Each throwing wheel of a ball robot sits on a thin motor shaft. Join the two so that the wheel runs true and can be changed. Distances are from the wheel's middle plane, positive toward the motor.

- Shaft: steel, 2.3 mm, ends at −1.5 mm. Its last 6.5 mm are knurled to 2.37 mm. The motor's bush ends at +8 mm.
- Wheel hub: moulded, with a tapered hole. Its round bore narrows from 7.26 mm at +4 to 7.13 mm at −2.2 mm. Then comes a 7.16 mm bore with two flats 5.18 mm apart, which narrow to 7.02 and 5.04 mm at −9 mm. There an end wall 1.5 mm thick takes an M3 by 6 screw.
- Loads: 17 N sideways at the middle plane with each ball; 17 mN m at start.
- Speed 15,000 rpm; the wheel weighs about 25 g.
- The wheel comes off with one screw; the adapter stays on the shaft.
- 20,000 a year.

At 15,000 rpm, 0.05 mm of eccentricity on a 25 g wheel makes 0.025 · 0.00005 · 1571² = 3 N of shaking force. Running true therefore decides the process. The 7 mm seat and the bore are turned in one chucking, and the thread and flats follow. Free-cutting brass turns cleanly and holds an M3 thread.

The bore is 2.35 mm. The shaft's knurl enters first and bites by 0.02 mm; it centres the adapter and carries the torque. The plain shaft behind it follows with 0.05 mm of play and guides nothing, so the press tool must hold the adapter in line with the shaft. The adapter reaches to +7 mm, 1 mm short of the bush. The knurl ends at +5 mm, inside the bore and away from the adapter's mouth, where the shaft bends more.

Flats 5 mm apart and 7 mm long drive the hub. They end 0.2 mm beyond the hub's own, so the hub seats on the adapter's end face when the screw is tightened. Close to that face the hub's taper leaves only about 0.02 mm of play on the 7 mm diameter, and this centres the wheel. The screw finds 4.5 mm of thread in a hole threaded 6 mm deep.

The part in build123d (millimetres):

```python
"""Shaft adapter."""

from build123d import *

DRAFT = 0.6
SHAFT_ADAPTER, ADAPTER_FLATS, ADAPTER_THREAD = (7, -9, 7), (5, 7), 6  # diameter and ends; across flats and their length
ADAPTER_BORE = 2.35


def outline(*corners):
    """A polygon; a corner given as (x, y, r) is rounded."""
    with BuildSketch() as sketch:
        with BuildLine():
            Polyline(*[c[:2] for c in corners], close=True)
        make_face()
        for c in corners:
            if len(c) > 2 and c[2]:
                fillet(sketch.vertices().sort_by_distance((*c[:2], 0))[0], c[2])
    return sketch.face()


def rect(x0, x1, y0, y1, r=0):
    return outline((x0, y0, r), (x1, y0, r), (x1, y1, r), (x0, y1, r))


def prism(face, start, end, draft=DRAFT, on=Plane.XY):
    """The outline carried from level start to level end of a plane; it narrows by the draft on its way."""
    solid = extrude(face, amount=abs(end - start), dir=(0, 0, end - start), mode=Mode.PRIVATE).solid()
    if draft:
        walls = [f for f in solid.faces() if abs(f.normal_at().Z) < 0.5]
        solid = solid.draft(walls, Plane((0, 0, 0), z_dir=(0, 0, end - start)), draft)
    return solid.moved(on.location * Pos(0, 0, start))


def pocket(face, start, end, draft=DRAFT, on=Plane.XY):
    add(prism(face, start, end, draft, on), mode=Mode.SUBTRACT)


def turned(*profile, axis=Axis.Z, mode=Mode.ADD):
    """Revolves a profile of (radius, place along the axis)."""
    face = outline(*profile).moved(Plane.XZ.location) if axis == Axis.Z else outline(*[(c[1], c[0], *c[2:]) for c in profile])
    return revolve(face, axis, mode=mode)


d, low, high = SHAFT_ADAPTER
across, length = ADAPTER_FLATS
bore = ADAPTER_BORE
with BuildPart() as part:
    turned((1.5, low), (d / 2 - 0.3, low), (d / 2, low + 0.3), (d / 2, high - 0.3), (d / 2 - 0.3, high), (bore / 2 + 0.3, high), (bore / 2, high - 0.3),
           (bore / 2, low + ADAPTER_THREAD + 1), (1.25, low + ADAPTER_THREAD + 1), (1.25, low + ADAPTER_THREAD), (1.5, low + ADAPTER_THREAD))
    for side in (-1, 1):
        pocket(rect(*sorted((side * across / 2, side * d)), -d, d), low, low + length, 0)

result = part.part
```
